- The valve head in a turbine's nozzle: it moves along the jet's axis, sets the flow and shuts it off.
- Datum: the nozzle's mouth, with the valve shut; distances run upstream.
- Mouth: 120 mm, with a seat 2 mm wide in radius and a 55° cone. Behind it the nozzle opens to 224 mm.
- Rod: 50 mm, its shoulder at 137.7 mm. In front of that it has a neck of 33 mm, 14 long, and an M36×2 thread, 44 mm in all.
- It draws back 75 mm. The rod's guide stands at 235 mm and must not be touched.
- The drive pushes with 27 kN at most. Water at up to 16 bar adds 15 kN when shut.
- The water carries sand and passes the mouth at 45 m/s.
- It must not unscrew in service, yet be replaceable.
- 40 a year.

The tip has to seal on a narrow seat and keep its shape in sandy water. It is turned from 420 stainless bar, and its cone is induction hardened and ground. Shut, the seat carries (27 + 15) kN on π × (62² − 60²) = 766 mm², or 55 MPa.

The cone has the seat's 55°, so the two touch over the whole width. It grows to about 150 mm in diameter, well beyond the mouth. There a 50 mm radius leads the water round from the rear flank without an edge.

Behind, the tip falls to a 64 mm neck. It is 263 mm long and ends 10 mm short of the rod's guide when fully open.

A 50 mm bore, 12 deep, centres it on the rod, since a thread alone has play. The M36 thread is screwed home against the rod's shoulder. An M8 set screw bears on the rod's neck, where it locks the tip without hurting the thread.

The part in build123d (millimetres):

```python
"""Spear tip. Centred on the rod by a pilot bore, screwed home and locked by a set screw.

Z runs upstream; z = 0 is where the cone would come to a point, 115.3 mm downstream of the nozzle's mouth when shut.
"""

from math import cos, radians, sin, tan
from build123d import *

FINE_PITCH = 2
HARD_CORNER = 0.8
SPEAR_ANGLE = 55
ROD_D = 50
ROD_THREAD = 36
ROD_STUB = 44
ROD_PILOT = 12
ROD_NECK, ROD_SCREW, ROD_SCREW_AT = (33, 14), (8, 10), 8  # a set screw bears on the neck behind the rod's thread
ROD_SOCKET = ROD_STUB + 3 * FINE_PITCH
SPEAR_L = 265
SPEAR_R = 76
SPEAR_NECK_R = 32
UP_FROM = (Align.CENTER, Align.CENTER, Align.MIN)


def polar(r, angle):
    return r * cos(radians(angle)), r * sin(radians(angle))


def outline(points, plane=Plane.XY):
    """A closed sketch through points; a third number rounds that corner, or chamfers it if it is negative."""
    with BuildSketch(plane) as sketch:
        Polygon(*[p[:2] for p in points], align=None)
        for x, y, size in (p for p in points if any(p[2:])):
            (fillet if size > 0 else chamfer)(sketch.vertices().sort_by_distance((x, y, 0))[0], abs(size))
    return sketch.sketch


def turned(*points, mode=Mode.ADD):
    """Revolves a half section of (radius, z) points about Z."""
    revolve(outline(points, Plane.XZ), Axis.Z, mode=mode)


def rounds(places, d, start, end, plane=Plane.XY, mode=Mode.ADD):
    """Cylinders at places on a plane, from start to end along its normal."""
    with Locations(*[plane.location * Pos(x, y, min(start, end)) for x, y in places]):
        Cylinder(d / 2, abs(end - start), align=UP_FROM, mode=mode)


def holes(places, d, start, end, plane=Plane.XY):
    rounds(places, d, start, end, plane, Mode.SUBTRACT)


def seat(places, d, mouth, floor, lead=1, corner=0):
    """Bores along Z from their mouth to their floor, with a lead-in."""
    inward = lead if floor > mouth else -lead
    with BuildPart(mode=Mode.PRIVATE) as bore:
        turned((0, mouth), (d / 2 + lead, mouth), (d / 2, mouth + inward), (d / 2, floor, corner), (0, floor))
    with Locations(*places):
        add(bore.part, mode=Mode.SUBTRACT)


CENTRE = [(0, 0)]


def set_screw_way(bore, z, angle):
    """Where a set screw meets its shaft; the normal points outward."""
    return Plane((*polar(bore / 2, angle), z), z_dir=(*polar(1, angle), 0))


TIP_WAY, HEAD_WAY = [set_screw_way(ROD_NECK[0], z, 90) for z in (SPEAR_L - ROD_PILOT - ROD_SCREW_AT, ROD_SCREW_AT)]
socket = ROD_THREAD

corner, slope, floor = SPEAR_R + 7, tan(radians(SPEAR_ANGLE / 2)), SPEAR_L - ROD_PILOT
with BuildPart() as tip:
    turned((0, 2), (2 * slope, 2), (corner, corner / slope, 50), (SPEAR_NECK_R, SPEAR_L - 28, 15), (SPEAR_NECK_R, SPEAR_L, -2), (0, SPEAR_L))
    seat(CENTRE, ROD_D, SPEAR_L, floor, corner=HARD_CORNER)
    turned((0, floor), (socket / 2, floor), (socket / 2, floor - ROD_SOCKET, HARD_CORNER), (0, floor - ROD_SOCKET), mode=Mode.SUBTRACT)
    holes(CENTRE, ROD_SCREW[0], -1, SPEAR_R, TIP_WAY)

result = tip.part
```
